This plate closes the frame of a racing quadcopter: it lies on four arm roots and carries the electronics and a camera guard. Datum: frame centre, y to the rear.

- Arms, 11 mm wide, run out at 45°. Each has an M3 screw 32.5 mm from the centre and another at 21.6 mm. Each arm's tip, 125 mm out, lifts with 18 N.
- Eight 2 mm pins stand 1.5 mm above the arms at (±3, ±13.5) and (±10, ±17.5).
- Press nuts M3 at (±15.25, ±15.25): shank 4.2 mm across, 0.9 mm long.
- Guard feet, 5.5 × 6 mm, stand at (±12, ±35.5) on M3 screws from below.
- Two solder joints above, at (±3.6, 26.5), must be reached from below.
- The circuit board above needs cooling air at its centre.
- Low cost; 1,500 a year.

Everything here is a hole pattern in a flat sheet, so I rout it from 2 mm phenolic laminate, which is cheap and needs no tooling. Two millimetres takes the nut's 0.9 mm shank and the pins' 1.5 mm without either standing out.

The arm levers on its inner screw, so the outer one sees 18 × (125 − 21.6) / (32.5 − 21.6) = 171 N. Under a 5.5 mm screw head that is about 11 MPa on the laminate, which it bears easily.

The outline follows the load: four lobes as wide as the arms, reaching 37.5 mm, and four prongs 9 mm wide under the guard's feet. Between the rear prongs the edge steps in to y = 24, which opens the solder joints to an iron. The front is the same.

The pin holes are 2.05 mm, countersunk from below so that the plate finds all eight pins. A 12 mm window lets air through.

CAD program (CadQuery, mm):

```python
"""Top plate."""

import math
import cadquery as cq

CORNERS = [(-1, 1), (-1, -1), (1, 1), (1, -1)]  # rear right, front right, rear left, front left
TOP_T = 2
ROOT_W = 11
STACK = 30.5 / 2  # 30.5 x 30.5 M3 flight stack pattern
ARM_SCREW_R = 32.5
FOOT_X, FOOT_Y = 12, 35.5
PRONG_IN, PRONG_OUT, PRONG_TIP, NOTCH_Y = 7.5, 16.5, 40, 24
DOWELS = [(3, 13.5), (10, 17.5)]
DOWEL_SLIP = 2.05
LEAD_IN = 0.3
TOP_REACH, TOP_WAIST, TOP_WINDOW = 37.5, 19, 12
M3_CLEAR = 3.2
PRESS_NUT_HOLE = 4.2


def polar(r, angle, about=(0, 0)):
    return about[0] + r * math.cos(math.radians(angle)), about[1] + r * math.sin(math.radians(angle))


def turned(x, y, angle, about=(0, 0)):
    return polar(y, angle + 90, polar(x, angle, about))


def on_arm(along, across):
    """Frame coordinates of a place on the rear left arm."""
    return turned(along, across, 45)


def four_quarters(quarter):
    half = quarter + [(-x, y) for x, y in reversed(quarter)]
    return half + [(x, -y) for x, y in reversed(half)]


def four(x, y):
    return [(sx * x, sy * y) for sx, sy in CORNERS]


STACK_HOLES, FOOT_HOLES, ARM_SCREW_HOLES = four(STACK, STACK), four(FOOT_X, FOOT_Y), four(*on_arm(ARM_SCREW_R, 0))
DOWEL_HOLES = [at for dowel in DOWELS for at in four(*dowel)]
ROOT_OFFSET = ROOT_W / math.sqrt(2)
PRONG = [(PRONG_OUT, PRONG_OUT + ROOT_OFFSET, 3), (PRONG_OUT, PRONG_TIP, 3), (PRONG_IN, PRONG_TIP, 3), (PRONG_IN, NOTCH_Y, 4)]


def top_plate_blank():
    """The plate without holes, from the corners (x, y, radius) of one quarter."""
    lobe = [(*on_arm(TOP_REACH, -ROOT_W / 2), 6), (*on_arm(TOP_REACH, ROOT_W / 2), 1.4)]
    quarter = [(TOP_WAIST, TOP_WAIST - ROOT_OFFSET, 6), *lobe, *PRONG]
    blank = cq.Workplane("XY").polyline(four_quarters([(x, y) for x, y, _ in quarter])).close().extrude(TOP_T)
    for x, y, radius in quarter:
        blank = (
            blank.edges("|Z")
            .filter(lambda e: math.hypot(abs(e.Center().x) - x, abs(e.Center().y) - y) < 0.01)
            .fillet(radius)
        )
    return blank


plate = (
    top_plate_blank()
    .faces(">Z").workplane(origin=(0, 0, 0))
    .pushPoints(ARM_SCREW_HOLES + FOOT_HOLES)
    .hole(M3_CLEAR)
    .faces(">Z").workplane(origin=(0, 0, 0))
    .pushPoints(STACK_HOLES)
    .hole(PRESS_NUT_HOLE)
    .faces("<Z").workplane(origin=(0, 0, 0))
    .pushPoints(DOWEL_HOLES)
    .cskHole(DOWEL_SLIP, DOWEL_SLIP + 2 * LEAD_IN, 90)
    .faces(">Z").workplane(origin=(0, 0, 0))
    .hole(TOP_WINDOW)  # cooling air for the speed controller
)

result = plate
```
